- Anchors the lower eye of an upright air cylinder that lifts a pair of rollers.
- Datum: the eye's horizontal pin axis.
- The flat steel rear face of the machine's upright is 35 mm in front of this axis.
- The eye is 15 mm wide and turns on a shoulder screw, 12 mm in diameter and 16 mm long, with an M10 thread 14 mm long beyond the shoulder. The screw is held at that end only.
- The cylinder's 46 mm body starts 25 mm above the axis and overhangs the lug.
- Pull: 640 N upward; push: 130 N downward. The cylinder sways a few degrees.
- Indoors, 60 a year.

The screw is held at one end, so thread length sets the thickness: 15 mm of S235 plate takes all 14 mm of M10. The outline is laser-cut, and the hole is then drilled in a jig for its thread.

The top edge is 18 mm above the axis, which clears the cylinder body by 7 mm. The same 18 mm beyond the axis leaves 13 mm of steel round the hole. The lower edge slopes down toward the upright, so the welded root is 48 mm deep.

At that root 640 N x 35 mm gives 22 N m. Over 15 x 48² / 6 = 5,760 mm³ that is 4 N/mm². The screw's side offset adds some twist, which this thickness also carries easily. The two free corners are rounded 8 mm.

CAD program (FreeCAD, mm):

```python
"""Cylinder lug."""

import FreeCAD as App
import Part
from FreeCAD import Vector

DEPTH = 765
LEVER_T = 15
CYLINDER_Y = 800

reach = CYLINDER_Y - DEPTH
points = [(-reach, -30), (18, -18), (18, 18), (-reach, 18)]
outline = Part.makePolygon([Vector(-LEVER_T, y, z) for y, z in points + points[:1]])
part = Part.Face(outline).extrude(Vector(LEVER_T, 0, 0))

# the two corners at y = 18, along the thickness
corners = [
    e for e in part.Edges
    if abs(e.CenterOfMass.x + LEVER_T / 2) < 0.001 and abs(e.CenterOfMass.y - 18) < 0.001
]
part = part.makeFillet(8, corners)

part = part.cut(Part.makeCylinder(10 / 2, LEVER_T, Vector(-LEVER_T, 0, 0), Vector(1, 0, 0)))  # M10

result = part
Part.show(result)
```
